We need a cap that keeps a lockable ball joint together and forms one of its two brake seats, 150 a year.

Datum: ball centre, z pointing into the housing. The ball is of hardened stainless steel and has a 20 mm radius; its 12 mm stem leaves toward -z and must swing 40 degrees every way. When locked, the ball is pushed toward -z with 1,800 N, and it must come free when the push stops. Friction may be as low as 0.1.

Inside the cap turn or slide a stop ring, 45.1 mm across and 2.5 mm thick, centred on z = 0, and a bronze ring, 45.12 mm across, from z = 1.55 to 18.6. The cap's end must press on a shim at z = 19.3.

The housing is 56 mm outside. Its face is at z = 5 and its bore is 48.4 mm from z = 11.5 inward; in front of that it can be opened out. Splashes and disinfectant must be kept off the seat.

The seat decides this part. I start it 20 degrees from the ball's equator: tan 20° is 0.36, so the ball is sure to come free only while friction stays below that. The 0.1 is the low end, which counts for grip. Dry steel on bare aluminium can reach 0.6, and there the ball would stick, so a cap of 6061-T6 misses this need. Grease is no cure: it can take friction below 0.1, and the brake's grip with it. The cap must be of phosphor bronze instead, which reaches about 0.35 on dry steel. That is only just below 0.36, but the seat's slope grows toward the lip, to tan 32° = 0.63. Before the first batch, lock a clean, dry joint with 1,800 N and see that the ball comes free. The mouth is cut back on a cone that clears the stem at 40 degrees. Between seat and lip, at 27 degrees, a groove takes an O-ring of 1 mm cord that wipes the ball.

The cap screws into the housing with a 50 x 1 thread, and its 48.3 mm skirt goes on to clamp the shim. The 45.2 mm bore for the two rings leaves about 1.35 mm of wall at its thinnest. That carries the load easily: 1,800 N / 197 mm² = 9 MPa.

All of it is round, so it is turned, from phosphor bronze in place of 6061-T6, and finished black outside; the seat stays bare. Two shallow 2.5 mm holes in the dome take a hook spanner.

CAD program (OpenSCAD, mm):

```openscad
// Elbow cap.

$fn = 180;
eps = 0.01;

LEAD = 0.5;  // lead-in chamfer
EDGE = 0.3;  // small chamfer
POINT = 0.5 / tan(59);  // height of a 118 degree drill point, in diameters
GLAND = [0.8, 1.3];  // O-ring cord of 1: depth and width of its groove
SHIM_Z = 1.2;
STEM_D = 12;
SEAT = 20;
WIPER = 27;
RIDER_TRACK = 1.55;
SPANNER_Z = -6;

// Elbow
r = 20;
swing = 40;
dome = 24;
face = 5;
thread = 50;
thread_edge = 0.6;
step = 11.5;
skirt_bore = 45.2;
pack = 18.1;
bore = 48.4;

// Radius and height at which the stem, swung right over, leaves a sphere of radius r.
function mouth_corner(r) =
    let (angle = swing + asin((STEM_D / 2 + 0.1) / r))
    [r * sin(angle), -r * cos(angle)];

inner = mouth_corner(r);
outer = mouth_corner(dome);
seat = -r * sin(SEAT);

// Height of the O-ring that wipes the ball, and the diameter and width of its groove
z_wiper = -r * sin(WIPER);
groove = round(10 * (2 * r * cos(WIPER) + 2 * GLAND[0])) / 10;
width = GLAND[1] + 0.3;

skirt = bore - 0.1;
end = pack + SHIM_Z;
heel = step - LEAD;

module outside() {
    intersection() {
        circle(dome);
        translate([0, -dome]) square(dome);
    }
    square([dome, face]);
    polygon([
        [0, face],
        [thread / 2 - thread_edge, face],
        [thread / 2, face + thread_edge],
        [thread / 2, heel - thread_edge],
        [thread / 2 - thread_edge, heel],
        [skirt / 2, heel],
        [skirt / 2, end - EDGE],
        [skirt / 2 - EDGE, end],
        [0, end]
    ]);
}

module inside() {
    circle(r);

    // mouth for the stem
    polygon([
        [-eps, inner[1]],
        inner,
        outer,
        [2 * dome, outer[1]],
        [2 * dome, -dome - 1],
        [-eps, -dome - 1]
    ]);

    // relief above the seat
    polygon([
        [-eps, seat],
        [r * cos(SEAT), seat],
        [r + 0.25, seat + 1.5],
        [r + 0.25, end + 1],
        [-eps, end + 1]
    ]);

    // groove of the wiper
    translate([-eps, z_wiper - width / 2]) square([groove / 2 + eps, width]);

    // bore of the skirt, with its lead-in
    polygon([
        [-eps, -RIDER_TRACK],
        [skirt_bore / 2, -RIDER_TRACK],
        [skirt_bore / 2, end - LEAD],
        [skirt_bore / 2 + LEAD, end],
        [skirt_bore / 2 + LEAD, end + 2],
        [-eps, end + 2]
    ]);
}

// A hole that ends in the drill's point; its mouth is at z = 0.
module drilled(d, depth) {
    rotate_extrude()
        polygon([[0, 2], [d / 2, 2], [d / 2, -depth], [0, -depth - POINT * d]]);
}

difference() {
    rotate_extrude()
        difference() {
            outside();
            inside();
        }

    // for a hook spanner
    for (side = [1, -1])
        translate([side * sqrt(pow(dome, 2) - pow(SPANNER_Z, 2)), 0, SPANNER_Z])
            rotate([0, side * 90, 0])
                drilled(2.5, 1.5);
}
```
